- Two of these in each serving robot, 4,000 a year. Each holds the pivot of a swinging arm that carries a drive wheel and a castor, and also spaces two decks.
- Datum: centre of its foot, on the lower deck; x across the robot, y along it (front negative), z up.
- Upper deck: underside at z = 80, with M6 holes at y = ±12.
- Lower deck: M6 holes at x = ±11; two 5 × 16 dowels at y = ±12 fix the position and may stand 3 mm out.
- Pivot axis: along x, at z = 57. Two plain bushes, 18 mm outside and 12 long overall, with 24 × 1 flanges, are pressed in, one from each side; the flanges' outer faces are 40.1 apart.
- A battery strap is screwed on in front with M5, at z = 23.
- Load: 236 N at the pivot, acting 21 mm outboard of the centre. Wet floor nearby.

The flanges leave 38.1 mm between their seats, which is 1.5 inch square bar. So the block is a length of 6061-T6 bar, sawn slightly over and milled square at both ends to 80 mm. The ends space the decks, and a saw cut that runs out by 0.2 mm across the foot would tilt the pivot by 0.3°. All the work left is drilling, tapping and reaming.

The load is light for such a block. The offset adds 236 × 21 / 28 = 177 N to the outer bush's 118, and 295 N on 16 × 12 mm is 1.5 MPa. The position matters more, since it sets where the wheel stands. That is why the dowel holes and the bore are reamed, the bore to H7, with 0.5 mm chamfers to lead the bushes in.

The holes have to miss each other. The upper screws lie fore and aft of the bore, so their threads can go 12 deep without breaking into it. At the foot the two screws lie across and the dowels along, and the strap's thread enters above them.

The model, in FreeCAD:

```python
"""Pivot block. It stands on two dowels between the chassis and the deck, and so sets the wheel's track."""

import FreeCAD as App
import Part
from FreeCAD import Vector

STEEL_T = 3.04
DOWEL_D = 5
DOWEL_L = 16
LEAD_IN = 0.5
PITCH = {3: 0.5, 4: 0.7, 5: 0.8, 6: 1, 8: 1.25}
FLOOR_Z = 100
BLOCK_L = 80
FLOOR_TOP = FLOOR_Z + STEEL_T
PIVOT_Z = 160
BLOCK_W = 38.1
BLOCK_FOOT = 11
BLOCK_HEAD = 12
BLOCK_THREAD = 12
BLOCK_PIN_OUT = 3
BUSH_D = 18
STRAP_Z = 126


def pair(*points):
    """The points and their mirror images in x."""
    return [(side * p[0], *p[1:]) for p in points for side in (1, -1)]


def tapped(origin, normal, thread, depth):
    """A blind tapped hole down from the plane, with its core drilled three pitches further."""
    core, floor = (thread - PITCH[thread]) / 2, depth + 3 * PITCH[thread]
    threaded = Part.makeCylinder(thread / 2, depth + 1, origin + normal, -normal)
    return threaded.fuse(Part.makeCylinder(core, floor, origin, -normal))


def reamed(origin, normal, depth):
    """A dowel's blind hole down from the plane."""
    return Part.makeCylinder(DOWEL_D / 2, depth + 2, origin + normal, -normal)


BLOCK_FEET, BLOCK_HEADS = pair((BLOCK_FOOT, 0)), [(0, BLOCK_HEAD), (0, -BLOCK_HEAD)]  # the dowels lie under the heads' screws
UP, DOWN = Vector(0, 0, 1), Vector(0, 0, -1)

pivot = Part.makeBox(BLOCK_W, BLOCK_W, BLOCK_L, Vector(-BLOCK_W / 2, -BLOCK_W / 2, 0))
# H7 seat for the bushes
pivot = pivot.cut(Part.makeCylinder(BUSH_D / 2, BLOCK_W + 2, Vector(-BLOCK_W / 2 - 1, 0, PIVOT_Z - FLOOR_TOP), Vector(1, 0, 0)))
pivot = pivot.makeChamfer(LEAD_IN, [e for e in pivot.Edges if isinstance(e.Curve, Part.Circle)])

holes = [tapped(Vector(*at, 0), DOWN, 6, BLOCK_THREAD) for at in BLOCK_FEET]
for at in BLOCK_HEADS:
    holes.append(tapped(Vector(*at, BLOCK_L), UP, 6, BLOCK_THREAD))
    holes.append(reamed(Vector(*at, 0), DOWN, DOWEL_L - BLOCK_PIN_OUT))
holes.append(tapped(Vector(0, -BLOCK_W / 2, STRAP_Z - FLOOR_TOP), Vector(0, -1, 0), 5, BLOCK_THREAD))
for hole in holes:
    pivot = pivot.cut(hole)

result = pivot
Part.show(result)
```
